This piece bolts a power diode to a metal plate and carries its heat and current into it. Heights count from the plate's face.

- Below: plate up to 3 mm thick, 6.6 mm hole, M6 nut (5.2 mm), washers of 1.2 and 1.4 mm. Tightened to 3.4 N m, held by an 11/16 inch spanner.
- Above, on the axis: a soldered disc, 9.5 mm across, underside at 3.3 mm. It delivers 91 W and 110 A rms. A jig and a liquid coating, level at 4.9 mm, need at least 1 mm of room round it.
- A steel ring, 13.2 mm bore and 16.7 mm outside, is brazed on at 4.5 mm, near 970 °C; the furnace can then quench and hold at 470 °C. A cap of 13.2 mm bore lands on the ring, its foot at 5.05 mm, and is then welded to it. Both need centring.

We need 200,000 a year.

Heat asks for copper, but the stud must survive 3.4 N m after a 970 °C braze. That torque gives about 2.8 kN: 163 MPa in the 4.7 mm thread relief, about 220 with twist. Chromium-zirconium copper, quenched and aged at 470 °C, yields near 270 MPa.

I cold-head it and roll the thread, since turning from bar would waste most of the metal. The stud is 11.1 mm long, against 10.8 mm of plate, washers and nut. The hexagon is 17.1 mm across flats, with corners blunted to 19 mm so that the heading die fills easily.

A rim 13 mm across centres ring and cap with 0.1 mm a side, and rises to 5.7 mm so that it leads the cap on. Inside it, a 12 mm well holds the coating and leaves 1.25 mm for the jig. A pocket 9.7 mm across and 0.3 mm deep centres the disc. Seat and well are turned after brazing, then all is nickel plated.

CAD program (CadQuery, mm):

```python
"""Base."""

import math

import cadquery as cq

STUD_D = 6
STUD_L = 11.1
STUD_CHAMFER = 0.8
NECK_D, NECK_L, NECK_R = 4.7, 1.5, 0.6  # thread relief, just under the root, with the radius of DIN 76
HEX_AF = 17.1
HEX_CORNERS = 19
HEX_H = 3.5
SEAT_CHAMFER, TOP_CHAMFER = 0.6, 0.8
COLLAR_D, BASE_H = 17, 4.5
RIM_D, RIM_H = 13, 1.2  # the rim centres ring and cap and stops the weld's splash
WELL_D, WELL_Z = 12, 3.6  # the well takes the soldering jig, and then the edge coat
POCKET_D, POCKET_Z = 9.7, 3.3  # the pocket centres the lower disc

hexagon = cq.Workplane("XY").polygon(6, HEX_AF / math.cos(math.pi / 6)).extrude(BASE_H)
neck = (
    cq.Workplane("XZ")
    .placeSketch(
        cq.Sketch()
        .rect(STUD_D, NECK_L)
        .vertices()
        .fillet(NECK_R)
        .reset()
        .moved(cq.Location((NECK_D / 2 + STUD_D / 2, -NECK_L / 2, 0)))
    )
    .revolve(360, (0, 0, 0), (0, 1, 0))
)

base = (
    cq.Workplane("XZ")
    .polyline([
        (0, 0), (COLLAR_D / 2, 0), (HEX_CORNERS / 2, SEAT_CHAMFER), (HEX_CORNERS / 2, HEX_H - TOP_CHAMFER),
        (COLLAR_D / 2, HEX_H), (COLLAR_D / 2, BASE_H), (0, BASE_H),
    ])
    .close()
    .revolve(360, (0, 0, 0), (0, 1, 0))
    .intersect(hexagon)
    .faces(">Z").workplane().circle(RIM_D / 2).extrude(RIM_H)
    .faces(">Z").workplane().hole(WELL_D, BASE_H + RIM_H - WELL_Z)
    .faces(">Z").workplane().hole(POCKET_D, BASE_H + RIM_H - POCKET_Z)
    .faces("<Z").workplane().circle(STUD_D / 2).extrude(STUD_L)
    .faces("<Z").edges().chamfer(STUD_CHAMFER)
    .cut(neck)
)

result = base
```
